- Carries a round woven steel mesh, 0.3 mm thick and 192.6 mm across with a 14.4 mm hole, that filters a pool robot's pumped water. It turns at about 5 rpm so that a fixed brush can wipe it.
- Datum: the disc's axis and the flat underside of the lid above it.
- Lid: a pin of 8.1 mm reaches 7.6 mm down and centres the disc. The disc slides on the lid's underside at radius 99 to 102 and on the grille bars further in.
- Pinion: 18 teeth, module 1.5, 117 mm from the axis, 7.9 mm wide, starting 0.2 mm below the lid.
- Below: a pile seal presses on the rim at radius 98.5 to 101.5. The brush sweeps the mesh from radius 12 to 88, in a plane 6.2 mm below the lid.
- Four posts stand at radius 105.6.
- Loads: 0.1 bar from below, 314 N in all; 11 N m peak from the pinion.
- Pool water with fine grit. 1,500 a year.

With the pinion's 18 teeth, a centre distance of 117 mm at module 1.5 fixes 138 teeth, so the disc is 210 mm over its tips and clears the posts by 0.6 mm.

It slides and meshes in water without grease, hence acetal, moulded with its teeth. The 11 N m peak is 106 N at the pitch circle, about 26 MPa at a tooth's root.

The mesh seats from below against eight 3 mm ribs. Pressure pushes it onto them, and the brush meets no ribs. A runner ring, 107 to 113 mm across, stands as high as the rim and slides on the lid, so the ribs are supported halfway. The ribs themselves stay 0.5 mm lower.

The mesh overlaps its ledges by 2.8 mm at rim and hub. Lips 0.5 mm thick, formed hot, close over both edges. The 8.3 mm bore has wide lead-ins for the lid's pin.

CAD program (CadQuery, mm):

```python
"""Filter disc. Once the frame has shrunk, the mesh is stretched over its ledges and heat-staked.

z = 0 is the disc's underside, 8.1 mm below the lid's; DISC_Z and MESH_Z are heights in the robot, and only their difference counts here.
"""

import math
import cadquery as cq

DRAFT = 1
FILTER_MODULE = 1.5
DISC_TEETH = 138
DISC_Z, DISC_H, MESH_Z, MESH_T = 262.1, 7.9, 264, 0.3  # its rim, runner ring and hub slide under the lid
DISC_BORE, DISC_HUB_D, MESH_D, MESH_LAP = 197, 14, 193, 3
STAKE_RIB, STAKE_LIP, STAKE_T = 0.7, (1.5, 2), 0.5  # ribs that are formed hot over the mesh's two edges


def polar(r, angle):
    return r * math.cos(math.radians(angle)), r * math.sin(math.radians(angle))


def teeth(module, count, backlash=0.15, tip=1.0, root=1.25):
    """A 20 degree involute gear with a tooth on +x; each tooth is thinner by backlash, in modules."""
    pitch = module * count / 2
    base = pitch * math.cos(math.radians(20))

    def unrolled(r):
        angle = math.acos(min(base / r, 1))
        return math.tan(angle) - angle

    def half(r):
        return math.degrees((math.pi / 2 - backlash) / count + unrolled(pitch) - unrolled(r))

    low, high = pitch - root * module, pitch + tip * module
    start = max(low, base)
    mid = (start + high) / 2
    gear = cq.Workplane("XY")
    for k in range(count):
        a = k * 360 / count
        foot = polar(low, a - half(start))
        gear = gear.lineTo(*foot) if k else gear.moveTo(*foot)
        gear = (
            gear.threePointArc(polar(mid, a - half(mid)), polar(high, a - half(high)))
            .lineTo(*polar(high, a + half(high)))
            .threePointArc(polar(mid, a + half(mid)), polar(low, a + half(start)))
        )
    return gear.close()


def turned(*points):
    """An outline (radius, z), turned about z."""
    return cq.Workplane("XZ").polyline(points).close().revolve(360, (0, 0, 0), (0, 1, 0))


def lean(height, draft=DRAFT):
    """How far a drafted wall moves sideways over a height."""
    return height * math.tan(math.radians(draft))


MESH_SEAT, STAKE_Z = MESH_Z + MESH_T - DISC_Z, MESH_Z - STAKE_T - DISC_Z
LIP_TOP = STAKE_Z + STAKE_T
LEDGE_TOP = MESH_SEAT + 2

hub, rim = STAKE_LIP

# toothed rim, with the mesh's ledge and the formed lip below it
bore_r, mesh_r, groove_r = DISC_BORE / 2, MESH_D / 2, DISC_BORE / 2 - 0.2
opening = turned(
    (0, 0),
    (groove_r + lean(STAKE_Z), 0),
    (groove_r, STAKE_Z),
    (mesh_r - rim, STAKE_Z),
    (mesh_r - rim, LIP_TOP),
    (mesh_r + lean(MESH_SEAT - LIP_TOP), LIP_TOP),
    (mesh_r, MESH_SEAT),
    (mesh_r - MESH_LAP, MESH_SEAT),
    (mesh_r - MESH_LAP, LEDGE_TOP),
    (bore_r, LEDGE_TOP),
    (bore_r + lean(DISC_H - LEDGE_TOP), DISC_H),
    (0, DISC_H),
)
toothed_rim = teeth(FILTER_MODULE, DISC_TEETH, 0.25).extrude(DISC_H).cut(opening)

# hub, with a lead-in at both ends of its bore
hub_r, shaft_r, lead = DISC_HUB_D / 2, 8.3 / 2, 1.5
filter_disc = turned(
    (shaft_r + lead / 2, 0),
    (hub_r - STAKE_RIB, 0),
    (hub_r - STAKE_RIB, STAKE_Z),
    (hub_r + hub, STAKE_Z),
    (hub_r + hub, LIP_TOP),
    (hub_r - lean(MESH_SEAT - LIP_TOP), LIP_TOP),
    (hub_r, MESH_SEAT),
    (hub_r + MESH_LAP, MESH_SEAT),
    (hub_r + MESH_LAP, LEDGE_TOP),
    (hub_r - lean(LEDGE_TOP - MESH_SEAT), LEDGE_TOP),
    (hub_r - lean(DISC_H - MESH_SEAT), DISC_H),
    (shaft_r + lead / 2, DISC_H),
    (shaft_r, DISC_H - lead),
    (shaft_r, lead),
)

# spokes
spoke_top = DISC_H - 0.5
top_half = 1.5 - lean(spoke_top - MESH_SEAT, 2)
spoke = (
    cq.Workplane("YZ", origin=(6, 0, 0))
    .polyline([(-1.5, MESH_SEAT), (1.5, MESH_SEAT), (top_half, spoke_top), (-top_half, spoke_top)])
    .close()
    .extrude(99.5 - 6)
)
for a in range(0, 360, 45):
    filter_disc = filter_disc.union(spoke.rotate((0, 0, 0), (0, 0, 1), a))

# runner ring
narrowing = lean(DISC_H - MESH_SEAT, 2)
runner = turned(
    (107 / 2, MESH_SEAT),
    (113 / 2, MESH_SEAT),
    (113 / 2 - narrowing, DISC_H),
    (107 / 2 + narrowing, DISC_H),
)

result = filter_disc.union(runner).union(toothed_rim)
```
